In a wafer probe station a thin arm reaches down through the platen's opening and holds a test needle over the wafer. Lengths are along the arm from the middle of its holder's bush.
- Bush: insulating, 4 mm bore, from 7 above to 7 below. A plastic M3 screw in its middle clamps the arm, which is put in from below.
- Needle: tungsten, 0.5 thick. Its bend is 84.5 below, with 9 of straight shank above that. Needles wear and are changed by hand.
- The arm leans 14° from upright, toward the needle's tip. The tip is 14 to the side of the bend and is pressed up with 0.045 N. The arm should give by no more than 3 µm.
- It carries 200 V DC and 0.5 A from a thin test lead, joined above the bush.
- Neighbouring arms come close: at most 8 mm thick.
- Four per station, 240 a year.

The arm is conductor and holder in one. Brass turns well, takes solder and is stiff enough; gold over nickel keeps the contact with the needle free of oxide.

Most of it is a plain rod of 3.96, a sliding fit in the bush, so its angle can be set before it is clamped. It ends 82.5 below the bush's middle. Over the free 75.5 the needle's moment bends it by 0.045 x 14 x 75.5² / (2 x 100 000 x 12) = 0.0015 mm, and the cross part of its force, 0.011 N, by 0.0013 more.

The lower end thickens to 6 mm for 8 mm of its length. An M2 set screw clamps the needle there, with 2.7 mm of thread against 1.7 in the rod. The needle's hole is 0.6 wide and 7 deep.

The screw's hole ends flat at the needle's axis, 3 deep, so that the needle is pressed against solid brass. A hole 0.5 deeper takes away the wall behind the needle, which then bridges a gap of 2 mm. Tungsten of some 2500 N/mm² snaps there under 4 x 2500 x 0.0123 / 2 = 61.5 N, and the screw gives that at only 0.2 x 61.5 x 2 = 24.6 N mm. The hole is milled flat and cut with a bottoming tap, so that the screw reaches the needle, 2.8 deep.

At the top the rod stands 5 out of the bush, with a 1 mm cross hole in which the test lead is soldered.

The arm's 200 V DC is dangerous to touch, so it gets two polyolefin shrink sleeves for 600 V. The first, 4.8 wide before and 64 long after shrinking, is put on the rod before the arm goes into the bush. It covers the rod from the thick end to 0.5 below the bush, a gap too narrow for a fingertip. Set lower, the arm would bare more of the rod, so it is clamped at this height.

The second, 6.4 wide, covers the top end and the solder joint. It wouldn't pass the bush, so it comes last: it waits on the lead during soldering, the lead is turned up along the rod, and the sleeve is shrunk from the bush to 5 beyond the rod's end and pinched shut while hot. This takes some 20 mm more lead up to its first tie, which is asked of the wiring's designer. Sleeved, the rod is 5 thick and the top end about 7, within the 8 allowed.

The needle and its clamp stay bare, so the test voltage must be off whenever a hand goes to them. A label that says so, 50 x 25, is asked of the deck's designer, for a place beside the platen.

The part in OpenSCAD (millimetres):

```openscad
// Probe arm. Shrink sleeves cover its rod below the bush and its top end.

$fn = 96;

SLIP = 0.02;  // what the rod's radius is smaller than that of the bush's bore
PROBE_ARM = [-82.5, 12];
NEEDLE_SEAT = [0.6, 7];
LEAD_HOLE = PROBE_ARM[1] - 2.5;

low = PROBE_ARM[0];
high = PROBE_ARM[1];
eps = 0.01;

// A profile of corners [radius, z] revolved about z.
module turned(profile) {
    rotate_extrude() polygon(profile);
}

difference() {
    turned([
        [0, low], [1.5, low], [3, low + 2], [3, low + 10],
        [2 - SLIP, low + 11], [2 - SLIP, high], [0, high]
    ]);

    // needle seat
    translate([0, 0, low - eps])
        cylinder(d = NEEDLE_SEAT[0], h = NEEDLE_SEAT[1] + eps);

    // clamp screw's hole: it ends flat at the axis, so that the seat's far wall backs the needle
    translate([-3 - eps, 0, low + 4.5])
        rotate([0, 90, 0])
            cylinder(d = 2, h = 3 + eps);

    // lead hole
    translate([0, 0, LEAD_HOLE])
        rotate([90, 0, 0])
            cylinder(d = 1, h = 4, center = true);
}
```
